- The axle on which the middle bevel gear of a rover's differential turns, up to 20 degrees each way, in grease.
- It stands upright in a square aluminium box, 100 mm high outside with 6 mm walls, and passes through top and bottom walls.
- Datum: the box's underside, which is welded to a rail. The pin rests on that rail.
- The holes are reamed to 20 mm from above. The reamer stops 0.5 mm over the datum and leaves 19.7 mm there.
- The gear's bore is 20.1 mm. Its teeth push sideways with 2.7 kN, 32 mm above the datum.
- The pin must stay put in use, yet come out upward for service; nothing can push it from below.
- It may not stand above the box.
- One a year.

Held in both walls, the pin is a beam on supports 94 mm apart, with 2.7 kN acting 29 mm from the lower one. The bending moment is 2,700 x 29 x 65 / 94 = 54 N m. On a solid 20 mm section that makes about 70 MPa, which is easy for 42CrMo4 and leaves room for shocks.

It is turned from bar, 100 mm long, so that it ends flush with the box. The lower end has a 0.8 mm chamfer. That guides it into the second wall, and it also clears the last half millimetre that the reamer can't reach; a square end would jam there before it stood on the rail.

The top end is knurled to grip in the upper wall. Since the rail blocks the way from below, an M6 thread, 15 mm deep, takes a puller from above. The pin is blackened against rust.

Only the top 6 mm, as much as the wall is thick, measures 20.03 mm over the knurl, 0.03 mm more than the hole. A pin as thick as that all the way down would have to be forced through the upper wall over its whole length, and out again at each service, which scores the aluminium. So everything below the knurl is turned to 19.98 mm and slides with 0.02 mm of play; the puller has to break the grip over 6 mm only.

The model, in OpenSCAD:

```openscad
// Idler pin. Stands on the cross rail. Its top end is knurled, and tapped for a puller.

$fn = 96;
eps = 0.01;

TAP_DRILL = 5;  // M6
PITCH = 1;
SHAFT_D = 20;
DIFF_BOX = 100;
DIFF_WALL = 6;

IDLER_PIN_R = SHAFT_D / 2 + 0.015;      // over the knurl
IDLER_PIN_SLIDE = SHAFT_D / 2 - 0.01;   // below the knurl
IDLER_PIN_KNURL = DIFF_BOX - DIFF_WALL; // the knurl starts here, and grips in the upper wall only
FOOT_CHAMFER = 0.8;
TOP_CHAMFER = 0.5;
IDLER_PIN_PROFILE = [
    [0, 0],
    [IDLER_PIN_SLIDE - FOOT_CHAMFER, 0],
    [IDLER_PIN_SLIDE, FOOT_CHAMFER],
    [IDLER_PIN_SLIDE, IDLER_PIN_KNURL],
    [IDLER_PIN_R, IDLER_PIN_KNURL],
    [IDLER_PIN_R, DIFF_BOX - TOP_CHAMFER],
    [IDLER_PIN_R - TOP_CHAMFER, DIFF_BOX],
    [0, DIFF_BOX]
];
SHAFT_THREAD_D = 6;
SHAFT_THREAD = 15;

module bore(d, depth) {
    translate([0, 0, -depth])
        cylinder(d = d, h = depth + eps);
}

module blind_thread(d, depth) {
    bore(d, depth);
    bore(TAP_DRILL, depth + 3 * PITCH);
}

module pin() {
    difference() {
        rotate_extrude()
            polygon(IDLER_PIN_PROFILE);
        translate([0, 0, DIFF_BOX])
            blind_thread(SHAFT_THREAD_D, SHAFT_THREAD);
    }
}

pin();
```
